- Passes the force of an M6 end screw to an aluminium belt pulley, which is clamped along its shaft.
- The screw is tightened to 9 N m, about 7.5 kN. Its hexagon head is 10 mm across flats and 4 mm high.
- Datum: the pulley's flat outer face. The bore is 15 mm, 15.6 at its mouth, and a 5 mm wide keyway reaches 9.8 mm from the axis.
- The shaft ends 0.5 mm below this face, and must not be touched.
- A plastic guard's inside lies 11 mm from the face.
- Turns at 1,500 rpm; 400 a year.

A standard M6 washer is 12 mm across and would be drawn into the 15 mm bore. This one is 24 mm, so it covers the keyway too and lands 2.2 mm beyond its end. The ring that touches the pulley is about 250 mm², and 7,500/250 = 30 N/mm² is gentle on aluminium.

The head sits inside the bore's edge, so the disc bends like a small plate over an opening. Its stress falls with the square of the thickness, and I use what the room allows: 5 mm, plus the 4 mm head, leaves 2 mm to the guard.

It is flat on both sides with a plain 6.6 mm hole, and bridges the 0.5 mm gap over the shaft's end. Turned and parted from free-cutting steel bar, it needs no grinding, as its length sets nothing.

The part in OpenSCAD (millimetres):

```openscad
// End washer.

$fn = 96;

clear_m6 = 6.6;

// End washer
outside = 24;
bore = clear_m6;
length = 5;

eps = 0.01;

module ring(outside, bore, length) {
    difference() {
        cylinder(d = outside, h = length);
        translate([0, 0, -eps])
            cylinder(d = bore, h = length + 2 * eps);
    }
}

ring(outside, bore, length);
```
